A wooden handle is held on a scraper plane's iron frame by a hidden rod in tension, about 170 N when the user pushes hard. The frame has a blind 7/32-20 hole, tapped 10 mm deep and drilled to 12.2 mm. A nut with the same thread, tapped 15 mm deep, bears on the wood, and its mouth is 65.5 mm from the frame's when new. The bore between them is 6.5 mm wide. The wood shrinks over the years, and the nut must then still pull tight; 2,000 a year, in dry rooms.

At 170 N the thread's core, about 12.6 mm², sees under 15 MPa, so mild steel is ample. Drawn rod 5.4 mm across is cut to length and threaded at both ends with a die, whose crests stay flat at that diameter. It passes the 6.5 mm bore freely.

The length is 81 mm: 7.5 mm in the frame, 65.5 mm between, and 8 mm in the nut. Those 8 mm are more than six threads, yet 7 mm of the nut's tapped depth stays unused. The tap's lead takes nearly 4 mm of that, and the lead in the frame's hole may hold the rod 1 mm higher, so 2 to 3 mm is left to follow the shrinking wood.

Both ends have 0.5 mm chamfers to start the threads. There is no slot or hexagon: the rod is run in by hand, and tightening the nut draws both threads tight.

The part in CadQuery (millimetres):

```python
"""Tote stud."""

import cadquery as cq

STUD_D = 5.4
BOSS_HEIGHT = 8.5
STUD_DEPTH = 7.5
TOTE_HEIGHT = 96
BARREL_LENGTH = 22
BARREL_GRIP = 8  # of the stud in the nut, when new


def stud_length(height):
    return height - BARREL_LENGTH - BOSS_HEIGHT + STUD_DEPTH + BARREL_GRIP


height = TOTE_HEIGHT

result = (
    cq.Workplane("XY")
    .circle(STUD_D / 2)
    .extrude(stud_length(height))
    .edges("%CIRCLE")
    .chamfer(0.5)
)
```
